The outer half of a walking toy's right shin is wanted, 60,000 a year in black.
- Datum: ankle axis at the seam with the inner half; x outward, y back, z up.
- Two 2.6 x 8 tapping screws come from the inner half at (y, z) = (-2, 100) and (3, 12), heads bearing 2.8 mm inside the seam. The upper one crosses a hollow thigh tube held inside the shin; a 6.1 mm hole in the tube's outer wall lets its post through.
- That tube must be gripped at z = 100 (half section about 43 x 15 mm) and z = 73.5 (36 x 13). A sideways pull at the ankle puts 253 N on the lower grip.
- A 3 mm ankle pin lies on the axis. The boot's wall stands at x = 22.2.
- A second 3 mm pin at y = 17.5, fixed in the boot, crosses the shin and moves 1.5 mm up and down relative to it.
- A levelling rod, 5 mm wide and 4 mm thick, runs up from that pin, centred on the seam. Its 7 mm hubs point into the inner half.
- Two 0.8 mm leads run up the inner half at y = 9, just inside the seam. A rib at z = 35 shuts them in their clip.
- A tab on the front of the thigh tube (y = -27 to -20), 10.6 mm wide across the seam, reaches down to z = 115.4.
- Style: armoured calf with a round knob at the knee.

A buyer sees this half first, so it takes the threads and leaves the screw heads to the inner one.

It is moulded in ABS with 2 mm walls and draws outward. Two posts with 2.05 mm pilots take 6.4 mm of each screw, point included. The upper post stands behind the knee knob, 11.5 mm across and 24.3 mm out. Knob and post together would be a thick lump that sinks as it cools, so a dimple cores them from outside and a ring-shaped hollow from inside.

Ribs at z = 100 and 73.5 follow the thigh tube with 0.06 mm of clearance and take the 253 N.

The ankle boss reaches x = 21.95, which leaves 0.3 mm to the boot. The second pin passes through a slot 10.6 mm high, since a round hole would lock the ankle. Three tapered 2 mm dowels keep the seam flush.

The model, in CadQuery:

```python
"""Shin outer right.

The origin lies on the seam at the height of the hips, 170 mm above the ankle axis and 3 mm behind it. The left half is built and then mirrored, so that x points inward in the result.
"""

import math
import cadquery as cq

WALL = 2
DRAFT = 1  # degrees
PIN_DRAFT = 0.6  # on posts, ribs and bores
PLAY = 0.3  # between mouldings that move
LEG_LENGTH = 170
LEG_X, BOOT_X = 32.5, 36
HIP_Y = -3
ROD_Y = 14.5
CRANK_RISE, THROW = 35, 3  # the leg is swung by a crank this far above the hips, with this throw
SHAFT_D = 3
RUN = 0.15
LEAD_IN = 0.6
PILOT_D, PILOT_DEPTH = 2.05, 18
POST_D = 5.6
SPIGOT, SPIGOT_D = 1.2, 5.2  # a post's tip, which enters the other half
WELL_D = 5.5
DOWEL_D = 2  # of the pins that keep the seams flush
KNEE = [(-99, -16, 19.8, 12.5, 12.5), (-80, -21.5, 19.8, 14.3, 14.3), (-62, -25, 19.8, 15.5, 15.5), (-48, -26, 19.8, 16.5, 16.5), (-22, -26, 19.8, 16.5, 16.5)]
KNEE_CRADLES = (-70, -96.5)  # ribs of the shin that grip the thigh's lower end
KNEE_TAB, KNEE_TAB_HALF = [(-28.5, -47.5), (-30, -54.6), (-23, -54.6), (-23, -46.5)], 5.3
ROD_T = 4
ROD_HUB_D = 7
LEAD_Y = 6
SHIN_CLIPS = (-135,)
KNEE_SCREW = (-5, -70, 23)
SHIN_SCREWS, SHIN_DOWELS = [KNEE_SCREW, (0, -158, 18)], [(23.9, -110), (21.8, -145), (-10.6, -124)]
ANKLE_BOSS_D, ANKLE_HALF = 7, 18.45  # spacers that fill the boot
SHIN = [(-177, -9, 21, 14, 20.6), (-142, -9.5, 25, 15, 20.6), (-107, -18, 27, 18, 20.3), (-88, -24, 26, 18.8, 19.5), (-70, -28.2, 23, 19, 19), (-44, -28.6, 21.6, 19.1, 19.1)]
GUARD = [(-104, -19.6, 11), (-75, -33, 13.2), (-60, -31.3, 12), (-44, -28.8, 9)]  # z, front, half width
CALF = [(-113, -14, 8, 17, 19), (-104, -19, 16, 22, 23.8), (-86, -22, 20, 25, 26), (-71, -19, 19, 23, 23.6), (-58, -13, 17, 20.5, 20.8), (-46, -8, 13, 18, 18)]
CALF_GROOVES = (-81, -89, -97)
SHIN_RIM = [(-40, -47), (-24.5, -47), (-17, -63), (-14, -63), (-9, -60.5), (-2, -60.5), (4, -62.5), (12, -67), (34, -68.5)]
GUARD_CORNER = [(9.2, -46), (15, -58.5), (25, -64), (25, -46)]
SHIN_PAD, SHIN_PAD_HALF = [(-21.5, -103), (-24.5, -94), (-18, -94), (-16, -103)], 5
SHIN_STRIP, SHIN_STRIP_HALF = (-27, -5, -137, -100), 4.4
SHIN_DASHES, SHIN_DASH_X = [(-12.5, -121), (-9, -133)], 7.5
KNOB_D, KNOB_X = 11.5, 24.3
ANKLE_WALL = ANKLE_HALF + BOOT_X - LEG_X  # from the leg's seam to the face of its spacer in the boot


def oval(full):
    """An arch from (0, 0) over a crown at height 1 to (1, 0), as Bezier curves. full: 0.55 is an ellipse, 0.9 nearly square."""
    rise = [(0, 0), (0, full), ((1 - full) / 2, 1), (0.5, 1)]
    return [rise, [(1 - a, b) for a, b in rise[::-1]]]


def eased(rows, count, trim):
    """Rows at even steps, on curves that pass through the given ones and never overshoot them. trim shortens the run at each end, or lengthens it."""
    steps = [math.hypot(b[0] - a[0], max(abs(v - u) for u, v in zip(a[1:], b[1:]))) for a, b in zip(rows, rows[1:])]
    rates = [[(v - u) / h for u, v in zip(a, b)] for a, b, h in zip(rows, rows[1:], steps)]
    slopes = [rates[0], *([2 * p * q / (p + q) if p * q > 0 else 0 for p, q in zip(a, b)] for a, b in zip(rates, rates[1:])), rates[-1]]
    out = []
    for i in range(count):
        s, k = trim[0] + i * (sum(steps) - sum(trim)) / (count - 1), 0
        while k < len(steps) - 1 and s > steps[k]:
            s, k = s - steps[k], k + 1
        t, h = s / steps[k], steps[k]
        out.append([(1 + 2 * t) * (1 - t) ** 2 * a + t * (1 - t) ** 2 * h * p + t * t * (3 - 2 * t) * b + t * t * (t - 1) * h * q for a, b, p, q in zip(rows[k], rows[k + 1], slopes[k], slopes[k + 1])])
    return out


def swell(rows, shape, grow=0, trim=(0, 0), count=10, ruled=False):
    """A lofted half body that stands on the seam. Each row (z, front, back, high) is an arch of that shape.
    Flanks and ends lean in by the draft. grow moves the surface out, or in for the room of a shell."""
    if ruled:
        ends = [eased(pair, 2, cut)[end] for pair, cut, end in ((rows[:2], (trim[0], 0), 0), (rows[-2:], (0, trim[1]), 1))]
        rows = [ends[0], *rows[1:-1], ends[1]]
    else:
        rows = eased(rows, count, trim)
    lean, sunk, wires = math.tan(math.radians(DRAFT)), 0.5, []
    for k, (z, front, back, high) in enumerate(rows):
        before, after = rows[max(k - 1, 0)], rows[min(k + 1, len(rows) - 1)]
        run = after[0] - before[0]
        slopes = [way * (after[i] - before[i]) / run for i, way in ((1, -1), (2, 1), (3, 1))]
        mean = 0 if ruled else sum(slopes) / 3
        shift = -grow * mean / math.hypot(1, mean)
        out = [grow * math.hypot(1, s) + s * shift for s in slopes]
        a, b = front - out[0], back + out[1]
        steep, tilt = min(math.hypot(1, max(map(abs, slopes[:2]))), 3), 1 - 2 * k / (len(rows) - 1)

        def place(share, rise):
            h = rise * (high + out[2] + sunk) - sunk
            return cq.Vector(h, a + (b - a) * share + (1 - 2 * share) * steep * lean * h, z + shift + tilt * lean * h)

        curves = [[place(*point) for point in curve] for curve in [*shape, [(1, 0), (0, 0)]]]
        wires.append(cq.Wire.assembleEdges([cq.Edge.makeBezier(c) if len(c) > 2 else cq.Edge.makeLine(*c) for c in curves]))
    outer_side = cq.Workplane().box(50, 100, 400, centered=(False, True, True))
    return cq.Workplane(obj=cq.Solid.makeLoft(wires, ruled)).intersect(outer_side)


def sideways(rows):
    """Rows (z, front, back, inner, outer) of a limb, for its outer half."""
    return [(z, front, back, outer) for z, front, back, _, outer in rows]


def oblong(u0, u1, v0, v1):
    return [(u0, v0), (u1, v0), (u1, v1), (u0, v1)]


def prism(points, start, end, draft=DRAFT):
    """An outline (y, z) drawn from x = start to x = end, narrowing by the draft."""
    way = math.copysign(1, end - start)
    plane = cq.Plane(origin=(start, 0, 0), xDir=(0, 1, 0), normal=(way, 0, 0))
    return cq.Workplane(plane).polyline([(y, way * z) for y, z in points]).close().extrude(abs(end - start), taper=draft)


def peg(at, d, start, end, draft=PIN_DRAFT):
    """A round post or core pin, d across at x = start. It narrows toward x = end by the draft, or widens if that is negative."""
    length = abs(end - start)
    tip = d / 2 - length * math.tan(math.radians(draft))
    return cq.Workplane(obj=cq.Solid.makeCone(d / 2, tip, length, cq.Vector(start, *at), cq.Vector(math.copysign(1, end - start), 0, 0)))


def pilot(y, z, deep):
    """Core pin for a screw's hole, with a lead-in."""
    depth, r = min(deep - WALL + SPIGOT, PILOT_DEPTH), PILOT_D / 2
    profile = [(0, 0), (0, r + 0.35), (0.35, r), (depth, r - depth * math.tan(math.radians(PIN_DRAFT))), (depth, 0)]
    return cq.Workplane("XY", origin=(-SPIGOT, y, z)).polyline(profile).close().revolve(360, (0, 0), (1, 0))


FULL = oval(0.68)
SHIN_SHAPE = [[(0, 0), (0.012, 0.6)], [(0.012, 0.6), (0.05, 0.86), (0.24, 0.98)], [(0.24, 0.98), (0.6, 1.06), (1, 0.95), (1, 0)]]
GUARD_SHAPE = [[(0, 0), (0.02, 0.84)], [(0.02, 0.84), (0.14, 0.97)], [(0.14, 0.97), (1, 1)], [(1, 1), (1, 0)]]


def knee(grow=0):
    """The thigh's lower end: a tube that runs on inside the shin."""
    return swell(sideways(KNEE), oval(0.6), grow, count=7)


def rod_slot(z):
    """Lets the second pin rise and fall with the stride."""
    r, travel = ROD_HUB_D / 2 + PLAY, (ROD_Y - HIP_Y) * THROW / CRANK_RISE
    slot = cq.Sketch().rect(2 * r, 2 * (r + travel)).vertices().fillet(r - 0.2)
    return cq.Workplane("YZ", origin=(5, ROD_Y, z)).placeSketch(slot).extrude(17, taper=PIN_DRAFT)


def shin_mouth(grow=0):
    """What is cut from the top of the shin along its rim."""
    rim = cq.Workplane("YZ").polyline([*SHIN_RIM, (SHIN_RIM[-1][0], -38), (SHIN_RIM[0][0], -38)]).close()
    if grow:
        rim = rim.offset2D(grow, "intersection")
    return rim.extrude(27, taper=PIN_DRAFT)


def guard(grow=0):
    return swell([(z, front, -10, half) for z, front, half in GUARD], GUARD_SHAPE, grow, trim=(12, 12) if grow else (0, 0), ruled=True)


def shank(grow=0, trim=(0, 0)):
    return swell(sideways(SHIN), SHIN_SHAPE, grow, trim, 12)


def calf(grow=0, trim=(0, 0)):
    return swell(sideways(CALF), FULL, grow, trim)


def shin_skin():
    skin = calf()
    core = calf(-0.7)
    for z in CALF_GROOVES:
        skin = skin.cut(prism([(-14, z - 3), (16, z + 2), (16, z + 3.1), (-14, z - 1.9)], 15, 27, 0).cut(core))
    skin = skin.union(shank())
    core = shank(-0.5)
    for y, z in SHIN_DASHES:
        skin = skin.cut(prism(oblong(-20, y, z - 0.65, z + 0.65), 22, SHIN_DASH_X, PIN_DRAFT).cut(core))
    skin = skin.union(guard())
    skin = skin.cut(cq.Workplane("XZ", origin=(0, -16, 0)).polyline(GUARD_CORNER).close().extrude(20))
    skin = skin.union(prism(SHIN_PAD, 0, SHIN_PAD_HALF, 3).faces(">X").edges().fillet(0.5))
    skin = skin.union(shank(0.6).intersect(prism(oblong(*SHIN_STRIP), 0, SHIN_STRIP_HALF, 3)))
    skin = skin.union(peg(KNEE_SCREW[:2], KNOB_D, 17, KNOB_X, 2).faces(">X").edges().fillet(1.5))
    skin = skin.union(peg((HIP_Y, -LEG_LENGTH), ANKLE_BOSS_D, ANKLE_WALL - 6, ANKLE_WALL))
    # the dimple cores out the post
    skin = skin.cut(peg(KNEE_SCREW[:2], WELL_D, KNOB_X + 1, KNOB_X - 0.8, 5))
    skin = skin.cut(peg(KNEE_SCREW[:2], WELL_D / 2, KNOB_X, PILOT_DEPTH - SPIGOT + WALL))
    for spot in SHIN_DOWELS:
        skin = skin.union(peg(spot, DOWEL_D, 0, -DOWEL_D).faces("<X").edges().fillet(0.4))
    for y, z, _ in SHIN_SCREWS:
        skin = skin.union(peg((y, z), SPIGOT_D, -SPIGOT, 0, -PIN_DRAFT))
    return skin


def shin_room():
    room = shank(-WALL, (-1, -1))
    room = room.union(calf(-WALL, (9, 12)).cut(shin_mouth(WALL)))
    room = room.union(guard(-WALL))
    room = room.union(peg(KNEE_SCREW[:2], KNOB_D - 1.5, 14, KNOB_X - 2.8, 3))  # cores out the knob
    room = room.union(shin_mouth())
    room = room.union(prism(oblong(-36, -20, KNEE_TAB[1][1] - 0.3, -44), 0, KNEE_TAB_HALF + 0.25))  # the notch for the knee's tab
    thigh = knee(0.06)
    for z in KNEE_CRADLES:
        room = room.cut(prism(oblong(-36, 30, z - 0.85, z + 0.85), 27, 0, PIN_DRAFT).cut(thigh))
    room = room.cut(prism(oblong(-14, ROD_Y - ROD_HUB_D / 2 - 1.5, SHIN[0][0] - 3, SHIN[0][0] + WALL + 0.3), 27, 0, PIN_DRAFT))  # a floor stiffens the ankle

    # the bearing for the leg's pin, and a pad that guides the rod
    ankle = (HIP_Y, -LEG_LENGTH)
    room = room.cut(peg(ankle, SHAFT_D + 4.5, ANKLE_WALL - 6, 26, -PIN_DRAFT))
    room = room.union(peg(ankle, SHAFT_D + RUN, ANKLE_WALL, ANKLE_WALL - 7, -PIN_DRAFT))
    room = room.union(peg(ankle, SHAFT_D + RUN, ANKLE_WALL - 6 + LEAD_IN, ANKLE_WALL - 6.1, -45))
    room = room.cut(peg((ROD_Y, -LEG_LENGTH + 12), 3.6, ROD_T / 2 + PLAY, 26, -PIN_DRAFT))
    room = room.union(rod_slot(-LEG_LENGTH))

    # ribs that meet at the seam
    for z in SHIN_CLIPS:
        room = room.cut(prism(oblong(LEAD_Y - 2.6, LEAD_Y + 2.6, z - 0.9, z + 0.9), 26, 0, PIN_DRAFT))

    # the posts that screws cut into, with their holes
    for y, z, deep in SHIN_SCREWS:
        room = room.cut(peg((y, z), POST_D, -SPIGOT, deep + 8, -PIN_DRAFT))
    for spot in SHIN_SCREWS:
        room = room.union(pilot(*spot))

    # the posts that carry the dowels
    for spot in SHIN_DOWELS:
        room = room.cut(peg(spot, 2 * DOWEL_D + 0.2, 0, 40, -PIN_DRAFT))
    return room


def make_shin_outer_left():
    return shin_skin().cut(shin_room())


part = make_shin_outer_left()

result = part.mirror("YZ")
```
